This is the sleeve between shoulder and elbow of the robot's right arm. Zero is on the arm's twist axis at shoulder height; x outward, y forward, z up.

A cap closes the top at z −16.1, with screws at (−8.9, −9.6) and (8.9, 3.3) whose bosses reach down to z −19.5. From the cap hangs a 20 × 7 mm servo, down to z −38. Its shaft is on the twist axis and its tail points 55° rearward of outward.

The elbow axis runs along x at y 9.5, z −41.7. Its servo, 20 × 7 × 16.6 mm, has its top at x 8.2, shaft outward and tail up. The forearm's cheeks are at x ±12.9, and it bends forward from 0 to 115°. Its journals run in two rings, 11.1 mm outside and 3 long, which are pressed into 11 mm seats with their outer ends at x ±12.6. Both servos' leads come down from the cap.

Holding 20 g takes about 0.02 N m at the elbow; stall is 0.165. Sixty a year, indoors.

Two servos have to share one slim sleeve, so the elbow's stands upright at the front and the hanging one lies slantwise behind it. A box of 25 × 31.5 mm, 23.5 mm tall, holds both. It is sintered from PA12 with 1.2 mm walls.

Only the elbow servo's head, 5 mm below the shaft, drops into the elbow's lug. The lug can then be 13.4 mm across, which is the 11 mm bearing seat plus 1.2 mm of wall all round. Between the seats the wall is thinner in two places: the lower corners of the servo's pocket reach 5.9 mm from the axis, and leave 0.8 mm.

The servo slides in from above between milled lands that grip its flanks 0.1 mm tight. They leave it free to find its place along the elbow's axis. The bearing seats are bored from both sides, and lands and seats carry 0.3 mm of stock for that.

The bearings stand 0.1 mm proud of the lug, so the forearm rubs on them and not on the print. Two screw bosses run out to the side walls and take the cap's 2 mm tapping screws.

The model, in build123d:

```python
"""Right upper arm."""

from collections import namedtuple
from functools import cache
from math import cos, radians, sin
from build123d import *

WALL, PLATE, GAP, SNUG, LEAD = 1.2, 1.6, 0.3, 0.15, 0.3  # wall, loaded wall, running gap, play a side of a part seated in a print, lead-in
PILOT_D = 1.6
HEAD_SINK = 1.8
BOSS_D = 4.4
SHORT = 6
TIP_ROOM = 0.7
TAB_H = 6.5
ServoSizes = namedtuple("ServoSizes", "tail w h")
SERVO = ServoSizes(15, 7, 16.6)
SERVO_HEAD = 5
SERVO_R = 1
SHAFT_D = 5
HORN_FOOT = 0.5
HORN_TOP = 3.1
SEAT_D = 15.4
TIGHT = 0.1
COLLAR_L = 3
HubSizes = namedtuple("HubSizes", "foot top face neck end d flats corner")
HUB = HubSizes(HORN_FOOT, HORN_TOP, 5.7, 7, 9, 14, 11, 3.7)
COLLAR_END = HUB.face - GAP
CRANK_BORE = 8
CRANK_SEAT = 11
ELBOW_Y = 9.5
ELBOW_DROP = 41.7
DOME_FOOT = -15.7
TWIST_TAIL = -55
SLEEVE_HALF, SLEEVE_BACK, SLEEVE_FRONT, SLEEVE_TOP, SLEEVE_FOOT, SLEEVE_R, SLEEVE_EDGE = 12.5, -15.3, 16.2, -16.1, -39.6, 3.5, 1.2
LUG_R = SLEEVE_FRONT - ELBOW_Y  # the elbow's lug runs on from the sleeve's front
ELBOW_SERVO_X, ELBOW_LANDS, ELBOW_WALL_X = 8.2, ((-3.5, 12), (-3.4, -13.6)), (-6, 2)  # the walls before and behind the servo begin there
CAP_SCREW_SPOTS, CAP_DEPTH = [(-8.9, -9.6), (8.9, 3.3)], 3.4
FORE_IN = 12.9
ADD = Mode.ADD
CUT = Mode.SUBTRACT
FAR = 100


def frame(origin, z, x=None, side=1):
    """A place with its z along z; side -1 mirrors it to the left."""
    flip = lambda x, y, z: (side * x, y, z)
    x = x or ((0, 1, 0) if abs(Vector(z).X) > 0.9 else (1, 0, 0))
    return Plane(flip(*origin), flip(*x), flip(*z)).location


def along_x(y=0, z=0, way=1):
    return frame((0, y, z), (way, 0, 0))


def polar(r, angle):
    return r * cos(radians(angle)), r * sin(radians(angle))


def brick(xs, ys, zs, mode=ADD, at=Pos()):
    with Locations(at * Pos(min(xs), min(ys), min(zs))):
        Box(*(abs(b - a) for a, b in (xs, ys, zs)), align=Align.MIN, mode=mode)


def rod(at, d, z0, z1, mode=ADD):
    with Locations(at * Pos(0, 0, (z0 + z1) / 2)):
        Cylinder(d / 2, abs(z1 - z0), mode=mode)


def taper(at, d0, z0, d1, z1, mode=ADD):
    with Locations(at * Pos(0, 0, (z0 + z1) / 2)):
        Cone(*((d0 / 2, d1 / 2) if z0 < z1 else (d1 / 2, d0 / 2)), abs(z1 - z0), mode=mode)


def slab(sketch, z0, z1, mode=ADD, at=Pos()):
    extrude(at * Pos(0, 0, min(z0, z1)) * sketch, abs(z1 - z0), dir=Plane(at).z_dir, mode=mode)


def bore(at, d, floor, mouth, stock=0.0):
    """A round seat with a lead-in at its mouth."""
    way = 1 if mouth > floor else -1
    rod(at, d - 2 * stock, floor + way * stock, mouth, CUT)
    taper(at, d - 2 * stock, mouth - way * (LEAD + stock), d + 2 * LEAD, mouth, CUT)


def outline(points, radii=()):
    """A polygon; radii round its corners, in their order."""
    with BuildSketch() as sketch:
        Polygon(*points, align=None)
        for corner, r in zip(points, radii):
            if r:
                fillet(sketch.vertices().sort_by_distance((*corner, 0))[0], r)
    return sketch.sketch


def oblong(x0, x1, y0, y1, radii=()):
    return outline([(x0, y0), (x1, y0), (x1, y1), (x0, y1)], radii)


def tongue(r, length, centre=(0, 0), angle=90):
    """A round end about centre, with straight sides that run along angle."""
    with BuildSketch() as sketch:
        with BuildLine():
            Polyline((0, -r), (length, -r), (length, r), (0, r))
            ThreePointArc((0, r), (-r, 0), (0, -r))
        make_face()
    return Pos(*centre) * Rot(0, 0, angle) * sketch.sketch


def pilot(at, length):
    rod(at, PILOT_D, -length - TIP_ROOM, 0, CUT)


def land(at, xs, ys, stock):
    """A raised pad with lead-ins all round, whose face at z = 0 is milled; the wall lies GAP behind it."""
    with BuildPart() as pad:
        brick(xs, ys, (-GAP - SNUG, stock))
        chamfer(pad.faces().sort_by(Axis.Z)[-1].edges(), LEAD + stock)
    add(at * pad.part)


def flank_lands(at, sizes, xs, zs, stock):
    """They grip a servo where a cutter can't follow its whole outline."""
    for way in (1, -1):
        land(at * frame((0, way * (sizes.w - TIGHT) / 2, 0), (0, -way, 0)), xs, [way * z for z in zs], stock)


TWIST_SERVO_Z = DOME_FOOT - HUB.face
CAP_FOOT = SLEEVE_TOP - CAP_DEPTH
CAP_SCREWS = [Pos(*spot, SLEEVE_TOP - HEAD_SINK) for spot in CAP_SCREW_SPOTS]
ELBOW_SERVO = {side: frame((ELBOW_SERVO_X, ELBOW_Y, -ELBOW_DROP), (1, 0, 0), (0, 0, 1), side) for side in (1, -1)}
TWIST_SERVO = {side: frame((0, 0, TWIST_SERVO_Z), (0, 0, 1), (*polar(1, TWIST_TAIL), 0), side) for side in (1, -1)}  # it fits the sleeve only on the slant
ELBOW_SEAT = FORE_IN - GAP  # the collars stand proud, and take the forearm's end play


def sleeve_plan(inset=0.0):
    return oblong(inset - SLEEVE_HALF, SLEEVE_HALF - inset, SLEEVE_BACK + inset, SLEEVE_FRONT - inset, (SLEEVE_R - inset,) * 4)


def cap_screw_bosses(d, z0, z1, mode):
    """Each runs out to the nearer side of the sleeve."""
    for x, y in CAP_SCREW_SPOTS:
        slab(tongue(d / 2, FAR, (x, y), 0 if x > 0 else 180), z0, z1, mode)


@cache
def make_right_upper_arm(stock=0.0):
    servo, axis, floor = ELBOW_SERVO[1], along_x(ELBOW_Y, -ELBOW_DROP), SLEEVE_FOOT + WALL
    (_, tail), _ = ELBOW_LANDS
    with BuildPart() as room:
        slab(sleeve_plan(WALL), floor, SLEEVE_TOP)
        cap_screw_bosses(BOSS_D, CAP_FOOT - TAB_H, CAP_FOOT, CUT)
        rod(TWIST_SERVO[1], SEAT_D + 2 * SNUG, -SNUG, COLLAR_END - GAP)
        rod(axis, 2 * LUG_R, -FAR, FAR, CUT)
        brick((ELBOW_WALL_X[0], FAR), (ELBOW_Y - SERVO.w / 2 - GAP - PLATE, FAR), (floor, tail - ELBOW_DROP), CUT)
    with BuildPart() as arm:
        slab(sleeve_plan(), SLEEVE_FOOT, SLEEVE_TOP)
        fillet(arm.faces().sort_by(Axis.Z)[0].edges(), SLEEVE_EDGE)
        rod(axis, 2 * LUG_R, -SLEEVE_HALF, SLEEVE_HALF)
        add(room.part, mode=CUT)
        pocket = oblong(-SERVO_HEAD - SNUG, FAR, -SERVO.w / 2 - GAP, SERVO.w / 2 + GAP, (SERVO_R + GAP, 0, 0, SERVO_R + GAP))
        slab(pocket, COLLAR_L - ELBOW_SEAT - ELBOW_SERVO_X, GAP, CUT, servo)  # it slides in from above, and finds its own place along the elbow's axis
        flank_lands(servo, SERVO, *ELBOW_LANDS, stock)
        slab(tongue(SHAFT_D / 2 + GAP, FAR, angle=0), 0, SLEEVE_HALF - WALL - ELBOW_SERVO_X, CUT, servo)
        brick((COLLAR_L - ELBOW_SEAT, ELBOW_WALL_X[1]), (0, ELBOW_Y), (floor, SLEEVE_TOP), CUT)  # for the twist servo's head, and both leads
        rod(servo, CRANK_BORE + 2 * GAP, 0, FAR, CUT)
        for way in (1, -1):
            bore(along_x(ELBOW_Y, -ELBOW_DROP, way), CRANK_SEAT, ELBOW_SEAT - COLLAR_L, ELBOW_SEAT, stock)
        for screw in CAP_SCREWS:
            pilot(screw, SHORT)
    return arm.part


result = make_right_upper_arm()
```
